Servo horns bolt to this part. Heights are from its lower end; angle 0 points away from the driving pinion. A 5 x 8 x 2.5 bearing on a fixed post fills 0 to 2.5 inside it, and a fixed 6 mm bore bearing spans 9.7 to 12.2; allow 0.2 float. The driving pinion has ten teeth, module 0.6, 22.5 degrees, shift +0.45, its teeth 0.04 mm thicker than that shift gives, at 11.25 mm, spanning 1.2 to 5.8; we need 2.7 to 1 and 0.04 backlash. Above that pinion a wheel turns from 5.8 to 9.2 and comes within 3.58 mm of our axis. A key 5.2 x 4.0 x 1.8 sits from 2.7, long side along angle 0, with a 3 mm shaft through it to 4.8. Case ribs from radius 5.2 outward, down to 7.1, stop it at ±95 degrees. Walls at 8.8. Above 13.2 comes the horn: 25 teeth, 5.9 mm, 2.6 self-tapping screw. 0.42 N m, and 42 N sideways at the top. 100,000 yearly.

One moulding does the work of wheel, shaft, stop and spline, so nothing can slip between them. The 27 teeth decide the material. About 58 N over 4.1 mm at module 0.6 is 24 MPa, or 60 with the tooth's form. That is too near acetal's 65, so I use PA6-GF30.

The wheel is 17.2 mm over its tips and clears the walls. Three curved pockets core out the thick ring between hub and teeth. The lower end is bored for the bearing, with eight crush ribs, and above it is a fitted pocket for the key.

A 6.6 mm hub passes beside the neighbouring wheel. The stop lug, 3 mm wide and reaching to 7.1 mm, points away from that wheel and never meets it within ±95 degrees.

The journal is 5.99 mm, and the spline stands 3.7 mm above the case. Round its 2.1 mm screw hole, 0.42 N m gives 15 MPa of shear.

CAD program (CadQuery, mm):

```python
"""Output gear."""

from math import acos, cos, hypot, pi, radians, sin, tan
import cadquery as cq

DRAFT = 0.6
SHUT_DRAFT = 3
LEAD_IN = 0.3
Z_SPLINE = 41.0
SPLINE_TEETH, SPLINE_D, SPLINE_ROOT_D, SPLINE_LAND = 25, 5.9, 5.3, 0.16
HORN_HOLE_D = 2.1
HORN_HOLE_DEEP = 8
# module, pinion, wheel, centres, shift, angle, tip, stout, backlash
MESH_4 = (0.6, 10, 27, 11.25, 0.45, 22.5, 1, 0.04, 0.04)  # 58 N: 38 MPa, and 60 in the glass-filled wheel
WHEEL_FILLET = 0.5
GEAR_GAP, END_PLAY = 0.5, 0.2
Z_GEAR_1 = 21.7
WHEEL_1_H = 1.1
WHEEL_2_H = 1.5
PINION_3_H = 4.6
WHEEL_3_H = 3.4
Z_OUTPUT, COLLAR_D, WHEEL_4_H, HUB_4_D = 24.1, 10.0, 4.3, 6.6
POCKET_4_R, POCKET_4_W, POCKET_4_DEEP, POCKET_4_ARC = 5.4, 1.1, 2.8, 70
LUG_W, LUG_R, Z_LUG = 3.0, 7.1, 33.1
SEAT = 0.02
PUSH = 0.01
CRUSH, CRUSH_R, CRUSH_RIBS = 0.04, 0.25, 8
UPPER_BEARING, LOWER_BEARING = (6, 10, 2.5), (5, 8, 2.5)
RACE_T, RACE_RELIEF = 0.45, 0.2
POST_BORE_D = 3.4
PLATE_L = 5.2
PLATE_W = 4.0
PLATE_T = 1.8
PLATE_R = 1.2
Z_GEAR_2 = Z_GEAR_1 + WHEEL_1_H + GEAR_GAP
Z_GEAR_3 = Z_GEAR_2 + WHEEL_2_H + GEAR_GAP
Z_WHEEL_3 = Z_GEAR_3 + PINION_3_H
Z_GEARS_TOP = Z_WHEEL_3 + WHEEL_3_H
Z_WHEEL_4 = Z_WHEEL_3 - GEAR_GAP - WHEEL_4_H
Z_UPPER_BEARING = Z_GEARS_TOP + GEAR_GAP
Z_PLATE = Z_OUTPUT + LOWER_BEARING[2] + RACE_RELIEF
Z_POT_TIP = Z_PLATE + PLATE_T + LEAD_IN


def turned(points, angle=360, x=0):
    """A profile of (radius, z) points revolved about the vertical axis at x."""
    return cq.Workplane("XZ", origin=(x, 0, 0)).polyline(points).close().revolve(angle, (0, 0), (0, 1))


def peg(d, z0, z1, angle=DRAFT, chamfered=0):
    """A round boss or core pin of diameter d at z0 that narrows toward z1. A chamfer flares its root."""
    way = 1 if z1 > z0 else -1
    root = [(d / 2 + chamfered, z0), (d / 2, z0 + way * chamfered)] if chamfered else [(d / 2, z0)]
    return turned([(0, z0), *root, (d / 2 - abs(z1 - z0) * tan(radians(angle)), z1), (0, z1)])


def rounded(length, width, radius):
    return cq.Sketch().rect(length, width).vertices().fillet(radius)


def crush_ribs(r, count, z0, z1):
    """Round ribs from z0 to z1, where a cone leads in what they grip."""
    way = 1 if z1 > z0 else -1
    rib = turned([(0, z0), (CRUSH_R, z0), (CRUSH_R, z1 - way * LEAD_IN), (CRUSH_R / 2, z1), (0, z1)]).val()
    return cq.Workplane().polarArray(r, 0, 360, count).eachpoint(lambda place: rib.moved(place))


def polar(r, a):
    return r * cos(a), r * sin(a)


def involute(angle):
    return tan(angle) - angle


def wheel(mesh, facing):
    """The wheel of a mesh, with a gap toward its pinion. All the backlash comes off the wheel.
    Fillets run from the flanks into the root circle with no corner."""
    module, pinion, count, centres, pinion_shift, angle, tip, stout, backlash = mesh
    angle, half = radians(angle), (pinion + count) / 2
    working = acos(module * half * cos(angle) / centres)
    shift = (involute(working) - involute(angle)) * half / tan(angle) - pinion_shift
    phase = radians(facing) + pi / count

    pitch_r = module * count / 2
    base_r = pitch_r * cos(angle)
    root_r, tip_r = (pitch_r + module * (shift + height) for height in (-1.25, tip))
    thickness = module * (pi / 2 + 2 * shift * tan(angle)) - stout - backlash
    half_tooth = thickness / 2 / pitch_r + involute(angle)

    # A fillet meets the flank at foot_r, on the involute
    fillet_r = WHEEL_FILLET * module
    centre_r = root_r + fillet_r
    lean = acos(base_r / centre_r)
    spread, foot_r = fillet_r / base_r - involute(lean), hypot(base_r, base_r * tan(lean) - fillet_r)
    radii = [foot_r + share * (tip_r - foot_r) for share in (0, 0.1, 0.3, 0.6, 1)]

    def point(r, a, side):
        return polar(r, a + side * (half_tooth - involute(acos(base_r / r))))

    def root(a, side):
        return polar(root_r, a + side * (half_tooth + spread))

    def fillet_middle(a, side):
        centre = cq.Vector(*polar(centre_r, a + side * (half_tooth + spread)))
        chord_middle = (cq.Vector(*point(foot_r, a, side)) + cq.Vector(*root(a, side))) * 0.5
        return (centre + (chord_middle - centre).normalized() * fillet_r).toTuple()[:2]

    outline = cq.Workplane().moveTo(*root(phase, -1))
    for k in range(count):
        a = phase + 2 * pi * k / count
        outline = (
            outline.threePointArc(fillet_middle(a, -1), point(foot_r, a, -1))
            .spline([point(r, a, -1) for r in radii[1:]], includeCurrent=True)
            .threePointArc(polar(tip_r, a), point(tip_r, a, 1))
            .spline([point(r, a, 1) for r in radii[-2::-1]], includeCurrent=True)
            .threePointArc(fillet_middle(a, 1), root(a, 1))
            .threePointArc(polar(root_r, a + pi / count), root(a + 2 * pi / count, -1))
        )
    return outline.close()


shoulder, top = Z_UPPER_BEARING - END_PLAY - Z_OUTPUT, Z_SPLINE - Z_OUTPUT
journal, plate = shoulder + END_PLAY + UPPER_BEARING[2], Z_PLATE - Z_OUTPUT
under, face = Z_WHEEL_4 - Z_OUTPUT, Z_WHEEL_4 + WHEEL_4_H - Z_OUTPUT

# Wheel with a collar below and three pockets, hub, stop lug and journal
gear = wheel(MESH_4, 180).extrude(WHEEL_4_H).translate((0, 0, under))
gear = gear.union(peg(COLLAR_D, under, 0, SHUT_DRAFT))

floor = face - POCKET_4_DEEP
face_w, floor_w = POCKET_4_W / 2, POCKET_4_W / 2 - POCKET_4_DEEP * tan(radians(1))
pocket_end = turned([(0, face), (face_w, face), (floor_w, floor), (0, floor)], 180, POCKET_4_R)
pocket = (
    turned(
        [
            (POCKET_4_R - face_w, face),
            (POCKET_4_R + face_w, face),
            (POCKET_4_R + floor_w, floor),
            (POCKET_4_R - floor_w, floor),
        ],
        POCKET_4_ARC,
    )
    .union(pocket_end.mirror("XZ"))
    .union(pocket_end.rotate((0, 0, 0), (0, 0, 1), POCKET_4_ARC))
)
for middle in (60, 180, 300):
    gear = gear.cut(pocket.rotate((0, 0, 0), (0, 0, 1), middle - POCKET_4_ARC / 2))

lug = (
    cq.Workplane(origin=(LUG_R / 2, 0, face))
    .placeSketch(rounded(LUG_R, LUG_W, 0.3))
    .extrude(Z_LUG - Z_OUTPUT - face, taper=DRAFT)
)
gear = (
    gear.union(peg(HUB_4_D, face, shoulder))
    .union(lug)
    .union(peg(UPPER_BEARING[0] - PUSH, shoulder, journal, 0))
)

# Spline, its teeth eased at the top, and the horn screw's hole
land = SPLINE_LAND / SPLINE_D
corners = [
    polar(d / 2, 2 * pi * (k + step) / SPLINE_TEETH + s * land)
    for k in range(SPLINE_TEETH)
    for d, step in ((SPLINE_D, 0), (SPLINE_ROOT_D, 0.5))
    for s in (-1, 1)
]
spline = (
    cq.Workplane(origin=(0, 0, journal))
    .polyline(corners)
    .close()
    .extrude(top - journal)
    .cut(turned([(SPLINE_ROOT_D / 2 - 0.05, top), (SPLINE_D / 2 + 0.05, top - LEAD_IN), (SPLINE_D / 2 + 0.05, top)]))
)
gear = gear.union(spline).cut(peg(HORN_HOLE_D, top, top - HORN_HOLE_DEEP, 0, LEAD_IN))

# Seats of the lower bearing and the drive plate
plate_seat = cq.Workplane(origin=(0, 0, plate)).placeSketch(rounded(PLATE_L, PLATE_W, PLATE_R)).extrude(PLATE_T)
gear = (
    gear.cut(peg(LOWER_BEARING[1] * 0 + LOWER_BEARING[0] + 2 * SEAT, 0, LOWER_BEARING[2], 0, LEAD_IN))
    if False
    else gear.cut(peg(LOWER_BEARING[1] + 2 * SEAT, 0, LOWER_BEARING[2], 0, LEAD_IN))
)
gear = (
    gear.union(crush_ribs(LOWER_BEARING[1] / 2 - CRUSH + CRUSH_R, CRUSH_RIBS, LOWER_BEARING[2], LEAD_IN))
    .cut(peg(LOWER_BEARING[1] - 2 * RACE_T, LOWER_BEARING[2], plate, 0))
    .cut(plate_seat)
    .cut(peg(POST_BORE_D, plate + PLATE_T, Z_POT_TIP + 0.4 - Z_OUTPUT))
)

result = gear
```
